- Rocker on the right side of a delivery robot. It joins a drive wheel, a pivot, a rear castor and a spring; 60 a year.
- Datum: the wheel's axle, 82.5 mm above the floor.
- Wheel drive: 64 mm pilot, 90 mm flange 8 mm thick, four M6 × 20 screws on 78 mm. The motor enters through the pilot's bore from outside.
- Pivot sleeve: 30 mm outside, 225 mm behind the axle at the same height, welded in.
- Castor pad: 84 mm long, 10 mm thick, centred 351 mm behind, top 27.5 mm above the axle, welded to the outer face; the castor swivels 36 mm outside that face.
- The castor's wheel needs a free radius of 72 mm, up to 7.5 mm below axle height.
- Spring seat: 85 mm ahead, 12.5 mm above the axle, held by an M6 × 40 screw from below.
- Droop stop: a 20 mm rubber pad on the robot's floor plate, centred 101 mm ahead, 25 mm under the level arm's tail, which lands on it when the wheel drops.
- Loads, robot full: 365 N at the wheel, up to 500 N at the castor, whose contact can lie 381 mm behind.

All four interfaces lie in or beside one upright plane, so a flat plate does the job. I laser-cut it from 12 mm 6061, which welds to sleeve and pad. The M6 drive screws get the full 12 mm of thread. The pilot is bored afterwards, because a laser edge wouldn't centre the drive.

Round the bore the plate is a 92 mm disc, just larger than the flange. A 55 mm deep beam runs back to the pivot. There the wheel's moment is 365 × 0.225 = 82 N m, and the section beside the sleeve's hole sees about 16 MPa.

Behind the pivot the lower edge rises, so that a 26 mm leg passes 9 mm above the castor's wheel. This is the weak place: 500 N × 102 mm on 1,352 mm³ gives 38 MPa, and a castor turned outward also twists it with 500 × 0.072 = 36 N m. Shocks are to be tested.

Ahead of the axle a 25 mm high tail carries the spring.

The model, in CadQuery:

```python
"""Right swing arm."""

import cadquery as cq

SPRING_X = 130
PIVOT_X = 440
REAR_CASTOR_HIGH = 100
REAR_CASTOR_ROOM = 72
PAD_T = 10
AXLE_X = 215
WHEEL_D = 165
AXLE_Z, ARM_L = WHEEL_D / 2, PIVOT_X - AXLE_X
ARM_T = 12
ARM_TAIL = 115
TAIL_HALF = 12.5
LEG_H = 26
REAR_CASTOR_X = 566
REAR_PAD_L = 84
PILOT_D = 64
FLANGE_PCD = 78
FLANGE_D = 90
SLEEVE_D = 30
CLEAR = {3: 3.4, 4: 4.5, 5: 5.5, 6: 6.6, 8: 9}
PILOT_LEAD = 0.4


def swing_arm_blank(side):
    """Its tail reaches forward to the spring, and its leg back to the castor; up is +y on the left arm and -y on the right one."""
    big, top = FLANGE_D / 2 + 1, REAR_CASTOR_HIGH + PAD_T - AXLE_Z
    knee, end = REAR_CASTOR_X - REAR_CASTOR_ROOM - AXLE_X, REAR_CASTOR_X + REAR_PAD_L / 2 - AXLE_X
    taper = ARM_L + SLEEVE_D / 2
    outline = [(0, -top), (taper, -top), (knee, top - LEG_H), (end, top - LEG_H), (end, top), (0, top)]
    leg = cq.Workplane("XY").polyline([(x, -side * z) for x, z in outline]).close().extrude(ARM_T)
    tail = cq.Workplane("XY").center(-ARM_TAIL / 2, 0).rect(ARM_TAIL, 2 * TAIL_HALF).extrude(ARM_T)
    tail_roots = cq.selectors.BoxSelector((-big, -TAIL_HALF - 1, 0), (0, TAIL_HALF + 1, ARM_T))
    leg_roots = cq.selectors.BoxSelector((0, -top - 1, 0), (big, top + 1, ARM_T))
    return (
        cq.Workplane("XY")
        .circle(big)
        .extrude(ARM_T)
        .union(leg)
        .union(tail)
        .edges("|Z").edges(tail_roots).fillet(12)
        .edges("|Z").edges(leg_roots).fillet(20)
        .edges("|Z").edges("<X or >X").fillet(4)
        .faces(">Z").workplane(origin=(ARM_L, 0, 0))
        .hole(SLEEVE_D + 0.2)
    )


def swing_arm(side):
    spring_hole = (
        cq.Workplane("XZ", origin=(SPRING_X - AXLE_X, 0, ARM_T / 2))
        .circle(CLEAR[6] / 2)
        .extrude(TAIL_HALF, both=True)
    )
    return (
        swing_arm_blank(side)
        .faces(">Z").workplane(origin=(0, 0, 0))
        .hole(PILOT_D)
        .faces(">Z").workplane(origin=(0, 0, 0))
        .polarArray(FLANGE_PCD / 2, 45, 360, 4)
        .hole(6)
        .cut(spring_hole)
        .faces(">Z").edges("%CIRCLE")
        .filter(lambda e: abs(e.radius() - PILOT_D / 2) < 0.01)
        .chamfer(PILOT_LEAD)
    )


result = swing_arm(1)
```
